- Left or right wall of a pod robot's housing core; 240 a year, two per robot.
- Datum: y from the turning axis, front negative; z from the floor.
- It stands between the base plate's top at z 8, the front plate at y -208 and the rear plate at y 115. A side box is welded on outside, z 20 to 263; its service opening, y -191.5 to 98.5 and z 46.5 to 236.5, has a cover.
- The deck rests at z 278. Its M5 screws lie 5 mm inside the outer face, at y -170, -90, -15, 15 and 85, and a 4 mm dowel at y -50.
- On the left, the lift's guide plate lies inside: M6 threads at y ±45, z 52, 143 and 230; 6 mm dowels at y -45, z 75 and 207, entering 10 mm.
- Cable grommets need 30 mm holes at y 93, z 46 and 238. A tie bar takes M4 screws at y -150, z 35 and 251.
- Motor cables and air must pass into the side box.
- Load: about 9 kN vertically if the lift runs on to its buffers.

The wall joins a welded housing and guides the lift, so it is laser-cut from 10 mm S235. Its top edge carries spare stock. The grommet holes are cut with the outline, and the tie bar's holes are drilled and tapped before welding, as the side box then bars the way to them. After welding, the deck's seat is milled and the holes for deck and guide plate are made, the latter with long tools through the side box's opening, so weld distortion does not shift them.

In the top edge, 10 mm leaves 2.5 mm of steel on each side of an M5 thread. The guide plate's dowels press on the wall with 9,000 N / (2 x 6 x 10 mm) = 75 MPa, well below the 235 MPa yield.

Two windows, 90 x 200 and 70 x 200 mm, let cables and air through. Both stay within the side box's height. The narrower one leaves 6.7 mm beside the guide plate's screw holes, and 65 mm of wall stands between the two.

All side holes go right through, and the deck's holes lie in the middle of the thickness. One part therefore serves left and right; the guide holes stay unused on the right.

The part in CadQuery (millimetres):

```python
"""Side wall."""

import cadquery as cq


def grid(firsts, seconds):
    return [(a, b) for a in firsts for b in seconds]


def both(half, middle=0):
    return (middle - half, middle + half)


PITCH = {3: 0.5, 4: 0.7, 5: 0.8, 6: 1, 8: 1.25, 12: 1.75}
CLEARANCE = {3: 3.4, 4: 4.5, 5: 5.5, 6: 6.6, 8: 9}
TIGHT, EASY = -0.02, 0.02  # a dowel's hole is reamed so much under size in the piece that keeps it, and over size in the piece that slips on
FRONT_Y, REAR_Y, END_T = -213, 120, 5
MID_Y, INNER_D = (FRONT_Y + REAR_Y) / 2, REAR_Y - FRONT_Y - 2 * END_T
BASE_T, WALL_T, DECK_T, DECK_Z = 8, 10, 10, 288
WALL_TOP = DECK_Z - DECK_T
WALL_WINDOWS = [(-145, 143, 90, 200), (0, 143, 70, 200)]  # y, z, width, height
WALL_PORTS, GROMMET = grid([93], (46, 238)), (30, 24, 35, 2)  # y and z, for signals and for mains; hole, bore, rim and its thickness
TIE_BAR_AT = (-150, WALL_WINDOWS[0][1])
TIE_BAR_HOLES = both(108)
TIE_BAR_SCREWS = [(TIE_BAR_AT[0], TIE_BAR_AT[1] + z) for z in TIE_BAR_HOLES]
DECK_SCREW_YS = (-170, -90, -15, 15, 85)
DECK_DOWEL_Y = -50
GUIDE_SCREWS, GUIDE_DOWELS = grid(both(45), (52, 143, 230)), grid([-45], (75, 207))

wall = (
    cq.Workplane("YZ")
    .moveTo(MID_Y, (BASE_T + WALL_TOP) / 2)
    .rect(INNER_D, WALL_TOP - BASE_T)
    .extrude(WALL_T)
)

for y, z, width, height in WALL_WINDOWS:
    window = (
        cq.Workplane("YZ")
        .moveTo(y, z)
        .rect(width, height)
        .extrude(WALL_T)
        .edges("|X")
        .fillet(15)
    )
    wall = wall.cut(window)

# Holes through the wall
for points, d in (
    (WALL_PORTS, GROMMET[0]),
    (GUIDE_SCREWS, CLEARANCE[6]),
    (TIE_BAR_SCREWS, 4),
    (GUIDE_DOWELS, 6 + EASY),
):
    holes = cq.Workplane("YZ").pushPoints(points).circle(d / 2).extrude(WALL_T)
    wall = wall.cut(holes)

# Tapped holes and a dowel's hole in the top edge, for the deck
deck_screws = grid([WALL_T / 2], DECK_SCREW_YS)
wall = (
    wall.copyWorkplane(cq.Workplane("XY", origin=(0, 0, WALL_TOP)))
    .pushPoints(deck_screws)
    .hole(5, 10)
    .pushPoints(deck_screws)
    .hole(round(5 - PITCH[5], 1), 10 + 3 * PITCH[5])
    .pushPoints([(WALL_T / 2, DECK_DOWEL_Y)])
    .hole(4 + TIGHT, 10)
)

result = wall
```
